A high-frequency matching unit (13.56 MHz, 1200 W) is shielded by a metal base, two walls and a removable cover. This is the wall through which power and cooling air enter; 40 a year. Sizes run from its left end, seen from outside, and up from the base.

The base is 400 mm wide, with M4 threads 18 mm inside the wall's outer face at 25, 252 and 375 mm. The cover's underside is 138.5 mm up, and the cover overhangs the wall by 22 mm. Its screw holes lie 13 mm outside the wall: four on top at 50, 150, 250 and 350 mm, and one in each side 78.5 mm up.

A detector with a 15.9 mm threaded jack is centred at 252, 74 up, on two M4 screws side by side, 36 mm apart. An 80 mm fan is centred at 85, 75 up, with holes 71.5 mm apart. The wall carries return current and must bond to base and cover.

Good contact all round matters more here than strength, so the wall is folded from 3 mm aluminium 5052-H32 and left bare. Paint or anodising would break the return path.

A foot bent inward lies on the base and takes its three screws. At the top and both ends, rims bent outward reach 22 mm, under the cover's overhang. Six clinched M4 nuts in the rims let the cover be screwed on from outside and pull it against bare metal on three sides. Thread cut in the 3 mm sheet would give only four turns, and this cover comes off for service.

The jack passes through a 16.5 mm hole. For the fan, seven slots of 58 x 6 mm let air in. They are tiny beside a wavelength of 22 m, so little power escapes through them, and the bars between them also keep fingers out.

Openings and nut holes are all laser-cut in the flat; then come four bends with a 4 mm inside radius.

The part in CadQuery (millimetres):

```python
"""Matcher back.

x = 0 lies 50 mm from the left end, y = 0 in the outer face and z = 0 on the base.
MATCH_H, ROTOR_Z, STRAP_Z, DETECTOR and MATCH_FAN give heights from the base's underside, 10 mm lower.
"""

import math

import cadquery as cq

X, Y, Z = cq.Vector(1, 0, 0), cq.Vector(0, 1, 0), cq.Vector(0, 0, 1)
CLEAR = {3: 3.4, 4: 4.5, 5: 5.5, 6: 6.6, 8: 9}
CLINCH_HOLE = 5.4  # for a self-clinching nut M4
SKIN = 1.5
PLATE = 3  # the wall's sheet
MATCH_X = (-50, 350)
MATCH_H = 150
MATCH_BASE = 10
WALL_SCREWS_X = (-25, 202, 325)
WALL_FOOT = 18
WALL_RIM, RIM_SCREW, RIM_SCREWS_X, RIM_SCREW_Z = 22, 13, (0, 100, 200, 300), 60  # rims that bond both walls to the cover
CAP_AXIS = 55
CAP_POST = 43
ROTOR_Z = MATCH_BASE + CAP_AXIS
STRAP_Z = ROTOR_Z + CAP_POST
DETECTOR, DETECTOR_HOLES = (202, STRAP_Z - 24), 36
MATCH_FAN = (35, 85)
MATCH_FAN_HOLES = 71.5


def flange(start, end, out, up, height, t, r):
    """A bend and its leg. start to end is the tangent line on the outer face, which runs toward out; the leg rises toward up."""
    start, end, outer = cq.Vector(start), cq.Vector(end), r + t
    normal, s = out.cross(up), math.sqrt(0.5)
    return (
        cq.Workplane(cq.Plane(origin=start, xDir=out, normal=normal))
        .moveTo(0, 0)
        .threePointArc((outer * s, outer * (1 - s)), (outer, outer))
        .lineTo(outer, height)
        .lineTo(r, height)
        .lineTo(r, outer)
        .threePointArc((r * s, outer - r * s), (0, t))
        .close()
        .extrude((end - start).dot(normal))
    )


def matcher_wall():
    """Stands on the base with its foot toward +y and its rims toward -y."""
    top, bend = MATCH_H - MATCH_BASE - SKIN, PLATE + 4
    x0, x1, z0, z1 = MATCH_X[0] + bend, MATCH_X[1] - bend, bend, top - bend
    rim = WALL_RIM + PLATE
    body = (
        cq.Workplane("XY", origin=(x0, 0, z0))
        .box(x1 - x0, PLATE, z1 - z0, centered=False)
        .union(flange((x0, PLATE, z0), (x0, PLATE, z1), -X, -Y, rim, PLATE, 4))
        .union(flange((x1, PLATE, z0), (x1, PLATE, z1), X, -Y, rim, PLATE, 4))
        .union(flange((x0, PLATE, z1), (x1, PLATE, z1), Z, -Y, rim, PLATE, 4))
        .union(flange((MATCH_X[0] + 2 * bend, 0, bend), (MATCH_X[1] - 2 * bend, 0, bend), -Z, Y, 26, PLATE, 4))
    )
    foot_holes = (
        cq.Workplane("XY")
        .pushPoints([(x, WALL_FOOT) for x in WALL_SCREWS_X])
        .circle(CLEAR[4] / 2)
        .extrude(PLATE)
    )
    top_holes = (
        cq.Workplane("XY", origin=(0, 0, top))
        .pushPoints([(x, -RIM_SCREW) for x in RIM_SCREWS_X])
        .circle(CLINCH_HOLE / 2)
        .extrude(-PLATE)
    )
    body = body.cut(foot_holes).cut(top_holes)
    for x, depth in zip(MATCH_X, (PLATE, -PLATE)):
        body = body.cut(
            cq.Workplane("YZ", origin=(x, -RIM_SCREW, top - RIM_SCREW_Z))
            .circle(CLINCH_HOLE / 2)
            .extrude(depth)
        )
    return body


face = cq.Workplane("XZ", origin=(0, 0, -MATCH_BASE))

detector = face.pushPoints([DETECTOR]).circle(16.5 / 2).extrude(-PLATE)
detector_holes = (
    face.pushPoints([(DETECTOR[0] + side * DETECTOR_HOLES / 2, DETECTOR[1]) for side in (-1, 1)])
    .circle(CLEAR[4] / 2)
    .extrude(-PLATE)
)

fan = cq.Workplane("XZ", origin=(MATCH_FAN[0], 0, MATCH_FAN[1] - MATCH_BASE))
fan_holes = fan.rarray(MATCH_FAN_HOLES, MATCH_FAN_HOLES, 2, 2).circle(CLEAR[4] / 2).extrude(-PLATE)
fan_slots = fan.rarray(1, 10, 1, 7).slot2D(58, 6).extrude(-PLATE)

wall = matcher_wall().cut(detector).cut(detector_holes).cut(fan_holes).cut(fan_slots)

result = wall
```
